In a spring-applied brake this plate is pushed against a friction disc to hold a motor, and pulled back 0.2 mm by an electromagnet to free it. The magnet's poles are rings of 18 to 34 mm and 48 to 60 mm, and holding the plate open takes about 0.25 mWb. Six springs, 4 mm across, press on it on a 26 mm circle with 65 N in all. On its other face the disc rubs between 38 and 48 mm. Three fixed 5 mm posts, on a 54 mm circle and 120° apart, pass the plate and must stop it from turning under 0.5 Nm. A 16 mm shaft turns in its middle, and wires run 30.5 mm from the axis. One is needed per brake, 20,000 a year.

Flux and friction both pass through this plate, so it is soft low-carbon steel, DC01. A flat outline at this volume is blanked in a die; both faces are then ground, because unevenness would eat into a stroke of only 0.2 mm. Nickel plating keeps off rust.

The thickness is 2.8 mm. The flux crosses from inner to outer pole through π × 34 × 2.8 = 299 mm², at 0.25 mWb / 299 mm² = 0.8 T, well short of saturation.

The outside is 60 mm, as large as the outer pole and half a millimetre inside the wires. The 19 mm bore clears the shaft by 1.5 mm and still leaves full support under the springs.

Three open notches, 5.2 mm wide, slide on the posts. At a radius of 27 mm, 0.5 Nm is about 18 N, or 6 N a notch. Their mouths are rounded 1.5 mm.

The part in OpenSCAD (millimetres):

```openscad
// Armature.

$fn = 96;

BRAKE_D = 60;
BRAKE_PCD = 54;
SPACER_ANGLE = 60;
ARMATURE_T = 2.8;
ARMATURE_ID = 19;
NOTCH_W = 5.2;

module slot(length, width) {
    hull()
        for (x = [-length / 2, length / 2])
            translate([x, 0])
                circle(d = width);
}

module armature_outline() {
    offset(r = 1.5)
        offset(delta = -1.5)
            difference() {
                circle(d = BRAKE_D);
                for (k = [0 : 2])  // it slides on the spacers, which take its torque
                    rotate(SPACER_ANGLE + 360 * k / 3)
                        translate([BRAKE_PCD / 2 + 3, 0])
                            slot(6, NOTCH_W);
            }
}

module armature() {
    linear_extrude(ARMATURE_T)
        difference() {
            armature_outline();
            circle(d = ARMATURE_ID);
        }
}

armature();
```
